The neck carries a robot arm's shoulder on the turning flange of the base reducer. Datum: the turning axis and the neck's underside, 1 mm above the fixed base.

- Reducer: flange face at 20 mm, 90 mm across, 12 clearance holes for M3 on 84 mm, screws from below. A boss of 50 × 5 mm centres it. Its spinning shaft, 30 mm across, rises to 32.5 mm.
- Shoulder: sits at 45 mm; eight M5 threads on radius 52.5 mm at ±20, ±45, ±135 and ±160°; two 4 mm dowels at x ±55 mm. Its front is a round of 80 mm radius.
- A cable tube, 17 mm outside, hangs from the neck down through the shaft.
- End stop: a blade in the base, on radius 60 mm, rises to 6 mm. The neck needs a 6 mm steel pin at 180° to meet it.
- A 6 mm gauge pin sets zero on radius 73 mm at 105°.
- Loads: 165 N m tilting, 82 N m about the axis.
- 40 a year.

Nearly every interface is round about one axis, so the neck is turned from 6061-T6 bar and then milled and drilled. That keeps the 50 mm pilot and the tube's bore in line.

The reducer bolts to an 8 mm floor between 20 and 28 mm. Tilting puts 165 / (12 × 0.042 / 2) = 655 N on the most loaded M3, well within its preload. Above the floor the neck is hollowed, and a central boss holds the cable tube over a 9 mm length. The bore below it is 32 mm, so the spinning shaft runs free.

The M5 screws also go in from below. Their heads sit at 23 mm, beside the reducer's flange, with 22 mm of metal clamped.

The underside is recessed to clear the blade. A land round the stop pin is left standing down to 7 mm, so the pin is held for 22 mm and sticks out only 6. The foot is 136 mm across and flares to 160 mm to meet the shoulder's front.

The part in FreeCAD (millimetres):

```python
"""Neck."""

import math
import FreeCAD as App
import Part
from FreeCAD import Vector

ZERO_PIN_D = 6  # a gauge pin passes through two links when their axis stands at zero
CLEARANCE = {3: 3.4, 4: 4.5, 5: 5.5}
COUNTERBORE = {3: 6, 4: 8, 5: 9.5}
DOWEL_D, DOWEL_L = 4, 12  # ISO 2338
LEAD_IN = 0.5
PRESS = 0.02  # off a reamed hole that holds a pin; the hole that slips over a dowel is as much over
DOWEL_TIGHT = DOWEL_D - PRESS
DOWEL_HOLE_L = DOWEL_L / 2 + 1
LAND_R = 5.5
SHALLOW_R = 5.5
REDUCER_CIRCLE, REDUCER_HOLES, REDUCER_SCREW, REDUCER_FACE = 84, 12, 3, 26
REDUCER_PILOT_D, REDUCER_SHAFT_D, REDUCER_BOSS, REDUCER_BACK = 50, 30, 5, 12.5
DRUM_R = 80
J1_SEAT = 145
NECK_LOW, NECK_H, NECK_FOOT_R, NECK_FOOT_H, NECK_BLEND_R, NECK_FLAT = 151, 45, 68, 7, 12, 76
NECK_FLOOR, NECK_BOSS_R, NECK_BOSS = 28, 21, 42.5
NECK_POCKET_W, NECK_POCKET_R, NECK_LAND = 140, 73, (43, 47)
NECK_SCREW_R, NECK_SCREW_ANGLES, NECK_SCREW_SEAT, NECK_DOWEL_X = 52.5, (20, 45, 135, 160), 23, 55
J1_STOP_R = 60
J1_STOP_D = 6
J1_STOP_SUNK = 22
J1_STOP_LAND_R = 7
NECK_SKIRT = 4
J1_ZERO_R, J1_ZERO_ANGLE = 73, 105  # under the shoulder's cable cover
TUBE_D = 17

ORIGIN = Vector(0, 0, 0)


def polar(radius, angle):
    return Vector(radius * math.cos(math.radians(angle)), radius * math.sin(math.radians(angle)), 0)


def bolt_circle(diameter, count):
    """Evenly spaced points, half a step off the X axis."""
    step = 360 / count
    return [polar(diameter / 2, step / 2 + k * step) for k in range(count)]


def arc(centre, start, end):
    """The shorter arc between two points."""
    middle = start + end - centre * 2
    middle = centre + middle * ((start - centre).Length / middle.Length)
    return Part.Arc(start, middle, end).toShape()


def outline(steps):
    """A face from its corners, each with the centre of the arc that follows it, or None for a line."""
    edges = []
    for k, (start, centre) in enumerate(steps):
        end = steps[(k + 1) % len(steps)][0]
        if centre is None:
            edges.append(Part.LineSegment(start, end).toShape())
        else:
            edges.append(arc(centre, start, end))
    return Part.Face(Part.Wire(edges))


def land_corner(wall_r, land_r, at_r, angle, side):
    """Centre of the cutter where it touches both a round wall and the land that stands on it."""
    a, b = wall_r - SHALLOW_R, land_r + SHALLOW_R
    turn = math.degrees(math.acos((a ** 2 + at_r ** 2 - b ** 2) / (2 * a * at_r)))
    return polar(a, angle + side * turn)


def on_wall(centre, wall_r):
    return centre * (wall_r / (wall_r - SHALLOW_R))


def on_land(centre, land, land_r):
    return land + (centre - land) * (land_r / (land_r + SHALLOW_R))


def bore(points, diameter, low, high):
    return [Part.makeCylinder(diameter / 2, high - low, Vector(p.x, p.y, low)) for p in points]


J1_ZERO = polar(J1_ZERO_R, J1_ZERO_ANGLE)
NECK_SCREWS = [polar(NECK_SCREW_R, side * angle) for side in (1, -1) for angle in NECK_SCREW_ANGLES]
NECK_DOWELS = [Vector(NECK_DOWEL_X, 0, 0), Vector(-NECK_DOWEL_X, 0, 0)]

seat_z = J1_SEAT + REDUCER_FACE - NECK_LOW
stop = Vector(-J1_STOP_R, 0, 0)
skirt = NECK_FOOT_R - NECK_SKIRT


def neck_section():
    flare = DRUM_R - NECK_FOOT_R
    pilot, shaft = REDUCER_PILOT_D / 2, REDUCER_SHAFT_D / 2 + 1
    shaft_end = seat_z + REDUCER_BACK + 1
    boss_end = seat_z + REDUCER_BOSS + 0.5
    # the foot blends into a flare at 45 degrees
    tangent = NECK_BLEND_R * math.tan(math.radians(22.5))
    slope = tangent * math.cos(math.radians(45))
    blend = Vector(0, NECK_FOOT_R + NECK_BLEND_R, NECK_FOOT_H - tangent)
    return outline([
        (Vector(0, skirt + LEAD_IN, 0), None),
        (Vector(0, NECK_FOOT_R, 0), None),
        (Vector(0, NECK_FOOT_R, NECK_FOOT_H - tangent), blend),
        (Vector(0, NECK_FOOT_R + slope, NECK_FOOT_H + slope), None),
        (Vector(0, DRUM_R, NECK_FOOT_H + flare), None),
        (Vector(0, DRUM_R, NECK_H), None),
        (Vector(0, TUBE_D / 2, NECK_H), None),
        (Vector(0, TUBE_D / 2, shaft_end), None),
        (Vector(0, shaft, shaft_end), None),
        (Vector(0, shaft, boss_end), None),
        (Vector(0, pilot, boss_end), None),
        (Vector(0, pilot, seat_z + LEAD_IN), None),
        (Vector(0, pilot + LEAD_IN, seat_z), None),
        (Vector(0, skirt, seat_z), None),
        (Vector(0, skirt, LEAD_IN), None),
    ])


def hollow_section():
    """The upper pocket, with the corners that a cutter leaves."""
    wall, edge, side = NECK_POCKET_R, NECK_POCKET_W / 2, NECK_LAND[0]
    reach = wall - SHALLOW_R
    neck_x = math.sqrt(NECK_LAND[1] ** 2 - side ** 2)
    low_y, high_y = side + SHALLOW_R, edge - SHALLOW_R
    low_x, high_x = math.sqrt(reach ** 2 - low_y ** 2), math.sqrt(reach ** 2 - high_y ** 2)
    low = [Vector(low_x, low_y, 0), Vector(-low_x, low_y, 0), Vector(-low_x, -low_y, 0), Vector(low_x, -low_y, 0)]
    high = [Vector(high_x, high_y, 0), Vector(-high_x, -high_y, 0), Vector(high_x, -high_y, 0)]
    # the land round the zero pin stands across the edge and the round wall
    beside = Vector(J1_ZERO.x + math.sqrt((LAND_R + SHALLOW_R) ** 2 - (J1_ZERO.y - high_y) ** 2), high_y, 0)
    behind = land_corner(wall, LAND_R, J1_ZERO_R, J1_ZERO_ANGLE, 1)
    return outline([
        (Vector(neck_x, side, 0), None),
        (Vector(low_x, side, 0), low[0]),
        (on_wall(low[0], wall), ORIGIN),
        (on_wall(high[0], wall), high[0]),
        (Vector(high_x, edge, 0), None),
        (Vector(beside.x, edge, 0), beside),
        (on_land(beside, J1_ZERO, LAND_R), J1_ZERO),
        (on_land(behind, J1_ZERO, LAND_R), behind),
        (on_wall(behind, wall), ORIGIN),
        (on_wall(low[1], wall), low[1]),
        (Vector(-low_x, side, 0), None),
        (Vector(-neck_x, side, 0), ORIGIN),
        (Vector(-neck_x, -side, 0), None),
        (Vector(-low_x, -side, 0), low[2]),
        (on_wall(low[2], wall), ORIGIN),
        (on_wall(high[1], wall), high[1]),
        (Vector(-high_x, -edge, 0), None),
        (Vector(high_x, -edge, 0), high[2]),
        (on_wall(high[2], wall), ORIGIN),
        (on_wall(low[3], wall), low[3]),
        (Vector(low_x, -side, 0), None),
        (Vector(neck_x, -side, 0), ORIGIN),
    ])


def stop_section():
    """The land round the stop pin, where it grows out of the skirt."""
    first, last = [land_corner(skirt, J1_STOP_LAND_R, J1_STOP_R, 180, side) for side in (1, -1)]
    return outline([
        (on_wall(first, skirt), first),
        (on_land(first, stop, J1_STOP_LAND_R), stop),
        (on_land(last, stop, J1_STOP_LAND_R), last),
        (on_wall(last, skirt), ORIGIN),
    ])


neck = neck_section().revolve(ORIGIN, Vector(0, 0, 1), 360)
neck = neck.common(Part.makeBox(4 * DRUM_R, 2 * NECK_FLAT, NECK_H, Vector(-2 * DRUM_R, -NECK_FLAT, 0)))

stop_land = stop_section().extrude(Vector(0, 0, seat_z - NECK_FOOT_H))
stop_land.translate(Vector(0, 0, NECK_FOOT_H))
neck = neck.fuse(stop_land)

hollow = hollow_section().extrude(Vector(0, 0, NECK_H - NECK_FLOOR))
hollow.translate(Vector(0, 0, NECK_FLOOR))
boss = Part.makeCylinder(NECK_BOSS_R, NECK_BOSS - NECK_FLOOR, Vector(0, 0, NECK_FLOOR))
neck = neck.cut(hollow.cut(boss))

# lead-in of the tube's seat
neck = neck.cut(Part.makeCone(TUBE_D / 2 - LEAD_IN, TUBE_D / 2 + LEAD_IN, 2 * LEAD_IN, Vector(0, 0, NECK_BOSS - 2 * LEAD_IN)))

neck = neck.cut(bore([stop], J1_STOP_D - PRESS, NECK_FOOT_H, NECK_FOOT_H + J1_STOP_SUNK + 1))
neck = neck.cut(bore(bolt_circle(REDUCER_CIRCLE, REDUCER_HOLES), REDUCER_SCREW, seat_z, NECK_FLOOR))
neck = neck.cut(bore(NECK_SCREWS, COUNTERBORE[5], 0, NECK_SCREW_SEAT))
neck = neck.cut(bore(NECK_SCREWS, CLEARANCE[5], 0, NECK_H))
neck = neck.cut(bore(NECK_DOWELS, DOWEL_TIGHT, NECK_H - DOWEL_HOLE_L, NECK_H))
neck = neck.cut(bore([J1_ZERO], ZERO_PIN_D, 0, NECK_H))

result = neck
Part.show(result)
```
